Needed at 3,000 a year, this wheel is the first reduction in a servo's greased gear train: an 11-tooth pinion of module 0.3, 20°, shifted +0.45, drives it at 5:1 from a centre 9.9 mm away, at up to 5,800 rpm and 0.07 N m. It turns a coaxial 12-tooth pinion of the same module and shift, whose end teeth are turned down to 4.0 mm over 1.0 mm. Measured from the wheel's underside, the next wheel passes at 1.3 mm, while at its own height it runs in a round recess of 16.96 mm and past a 4.6 mm shaft neck 10.8 mm away.

The ratio asks for 55 teeth, and a shift of −0.45 balances the pinion's and keeps the 9.9 mm centres. Untrimmed, the tips would stand at 16.83 mm. They are topped to 16.76 mm, which gives 0.1 mm a side in the recess and 0.12 mm to the shaft neck.

A tooth sees about 70 / 8.25 = 8.5 N, so a 1.0 mm face is enough and leaves 0.3 mm under the next wheel. The steel is 16MnCr5, hobbed and case-hardened for wear at this speed.

The hole repeats the pinion's tooth form, drilled to 3.45 mm and broached to 3.98 mm over the tips. It grips the 4.0 mm tips by 0.02 mm, which centres the pinion. The flanks have 0.02 mm of play, filled with retaining compound, and carry the torque. A countersink at one face leads the pinion in.

The part in build123d (millimetres):

```python
"""First wheel."""

import math
from collections import namedtuple
from build123d import *

LEAD_IN = 0.3
Stage = namedtuple("Stage", "module pinion wheel thinning")
Gear = namedtuple("Gear", "module teeth shift thinning")
STAGE_1 = Stage(0.3, 11, 55, 0.02)
STAGE_2 = Stage(0.3, 12, 48, 0.015)
SHIFT = 0.45  # pinions are shifted out and wheels in
WHEEL_1_D = 16.76
WHEEL_1_T = 1
SMALL_STUB = (4, 3.45)
STUB_PRESS, STUB_PLAY, STUB_MOUTH = 0.02, 0.02, 0.1  # tight on the soft tips, free on the flanks, which retaining compound fills
DOWN = (Align.CENTER, Align.CENTER, Align.MAX)


def level(z):
    return Plane.XY.offset(z)


def polar(radius, angle):
    return radius * math.cos(angle), radius * math.sin(angle)


def tip_d(gear):
    return gear.module * (gear.teeth + 2 + 2 * gear.shift)


def root_d(gear):
    return gear.module * (gear.teeth - 2.5 + 2 * gear.shift)


def pinion_of(stage):
    return Gear(stage.module, stage.pinion, SHIFT, stage.thinning)


def wheel_of(stage):
    return Gear(stage.module, stage.wheel, -SHIFT, stage.thinning)


def involute_teeth(gear, outside=None):
    """Spur teeth of 20 degrees with round roots, the first on +x; outside tops them."""
    module, teeth, shift, thinning = gear
    pressure, pitch = math.radians(20), 2 * math.pi / teeth
    base = module * teeth / 2 * math.cos(pressure)
    root, tip = root_d(gear) / 2, (outside or tip_d(gear)) / 2
    thickness = module * (math.pi / 2 + 2 * shift * math.tan(pressure)) - thinning

    def half_angle(radius):
        roll = math.acos(base / radius)
        return thickness / (module * teeth) + math.tan(pressure) - pressure - math.tan(roll) + roll

    start = max(base, root + 0.3 * module)
    radii = [start + (tip - start) * f for f in (0, 0.12, 0.35, 0.65, 1)]
    edges = []
    for k in range(teeth):
        rising, falling = ([polar(r, k * pitch + side * half_angle(r)) for r in radii] for side in (-1, 1))
        edges += [Edge.make_spline([Vector(p) for p in rising]),
                  Edge.make_three_point_arc(rising[-1], polar(tip, k * pitch), falling[-1]),
                  Edge.make_spline([Vector(p) for p in reversed(falling)]),
                  Edge.make_three_point_arc(falling[0], polar(root, (k + 0.5) * pitch), polar(start, (k + 1) * pitch - half_angle(start)))]
    return Sketch([Face(Wire(edges))])


def stub_socket(stage, stub):
    """The drilled and broached hole of a wheel, for the turned-down teeth of that stage's pinion."""
    with BuildSketch() as outline:
        add(involute_teeth(pinion_of(stage)._replace(thinning=stage.thinning - STUB_PLAY), outside=stub[0] - STUB_PRESS))
        Circle(stub[1] / 2)
    return outline.sketch


def socket_way(stage, stub, low, high):
    """What is drilled, countersunk and broached out of a wheel; the pinion enters from above."""
    mouth, pilot = (stub[0] + STUB_MOUTH) / 2, stub[1] / 2 - LEAD_IN
    with BuildPart() as way:
        extrude(level(low) * stub_socket(stage, stub), high - low)
        with Locations((0, 0, high)):
            Cone(pilot, mouth, mouth - pilot, align=DOWN)
    return way.part


with BuildPart() as gear:
    extrude(involute_teeth(wheel_of(STAGE_1), outside=WHEEL_1_D), WHEEL_1_T)
    add(socket_way(STAGE_2, SMALL_STUB, 0, WHEEL_1_T), mode=Mode.SUBTRACT)

result = gear.part
```
